Background: an air cylinder of a small gripper needs a piston on each end of its rack, 12,000 a year in all. Heights are from the rack's end face toward the chamber.

- Bore: 16 mm, aluminium, hard anodised. Air at 1 to 7 bar on the chamber side only, up to 141 N.
- Rack end: 5 mm hole, 2.8 deep, with an M3 thread under it, 9 deep from the face. An O-ring of 5 x 1 lies in a recess round the hole.
- Seal: one-way lip seal, 16 x 12 x 2.3 mm, to be fitted without tools.
- Guide: split plastic ring, 15.9 outside, 14 inside, 1.9 wide, starting at least 2.5 mm up.
- End of stroke: a soft ring, 7 mm inside and 11.8 outside, stops the piston's end with up to 281 N. Nothing hard may stand out there.
- Length: 10 mm at most.

The piston only has to hold a seal and a guide ring and pass air pressure to the rack, so aluminium is strong enough. It is turned from 6061 bar, with spigot, lands and grooves in one chucking so that they run true, then anodised.

It is 9 mm long. A 4.95 mm spigot centres it in the rack, where its flat face closes on the O-ring. Air presses it onto the rack, so the M3 screw carries little. The screw's head sits in a 6 mm counterbore 5 mm deep, well below the face that meets the soft ring.

The land is 15.6 mm across, so the 15.9 mm guide ring touches the bore first. Beyond the seal the nose is only 14.5 mm: the seal stretches over it by hand, and air reaches the lips round it. A narrow groove near the rack holds grease.

CAD program (FreeCAD, mm):

```python
"""Piston. z = 0 bears on the rack; the nose faces the chamber."""

import FreeCAD as App
import Part
from FreeCAD import Vector

MOUTH = 0.2  # chamfer on the land's edge at the rack
LEAD = 0.3  # chamfer on the nose and on the spigot's end
SEAT_D = 17
PISTON_D, PISTON_L, NOSE_D, NOSE_L = 15.6, 9, 14.5, 1
SEAL_GROOVE_D = 12
SEAL_GROOVE_W = 2.6
SEAL_Z = PISTON_L - NOSE_L - SEAL_GROOVE_W
WEAR_GROOVE_D, WEAR_GROOVE_W, WEAR_Z = 14, 2.1, 2.5
GREASE_Z, GREASE_W = 0.9, 0.8
SPIGOT_D = 5
SPIGOT_L = 2.4
FIT = 0.05
PISTON_HOLE_D = 3.2
PISTON_SINK_D = 6
PISTON_SINK = 5


def half_section(*points):
    """The (radius, z) outline of a round piece."""
    corners = [Vector(r, 0, z) for r, z in points]
    return Part.Face(Part.makePolygon(corners + corners[:1]))


def groove(root_d, z, width):
    ring = Part.makeCylinder(SEAT_D, width, Vector(0, 0, z))
    return ring.cut(Part.makeCylinder(root_d / 2, width, Vector(0, 0, z)))


def piston_outline():
    """(radius, z) from the nose to the end of the spigot, without the grooves."""
    nose, land, spigot = NOSE_D / 2, PISTON_D / 2, (SPIGOT_D - FIT) / 2
    return [(nose - LEAD, PISTON_L), (nose, PISTON_L - LEAD), (nose, SEAL_Z), (land, SEAL_Z), (land, MOUTH), (land - MOUTH, 0),
            (spigot, 0), (spigot, LEAD - SPIGOT_L), (spigot - LEAD, -SPIGOT_L)]


section = half_section((0, PISTON_L), *piston_outline(), (0, -SPIGOT_L))
piston = section.revolve(Vector(0, 0, 0), Vector(0, 0, 1), 360)
piston = piston.cut(groove(SEAL_GROOVE_D, SEAL_Z, SEAL_GROOVE_W))
piston = piston.cut(groove(WEAR_GROOVE_D, WEAR_Z, WEAR_GROOVE_W))
piston = piston.cut(groove(WEAR_GROOVE_D, GREASE_Z, GREASE_W))
piston = piston.cut(Part.makeCylinder(PISTON_HOLE_D / 2, PISTON_L + SPIGOT_L + 2, Vector(0, 0, -SPIGOT_L - 1)))
piston = piston.cut(Part.makeCylinder(PISTON_SINK_D / 2, PISTON_SINK + 1, Vector(0, 0, PISTON_L - PISTON_SINK)))

result = piston.removeSplitter()
Part.show(result)
```
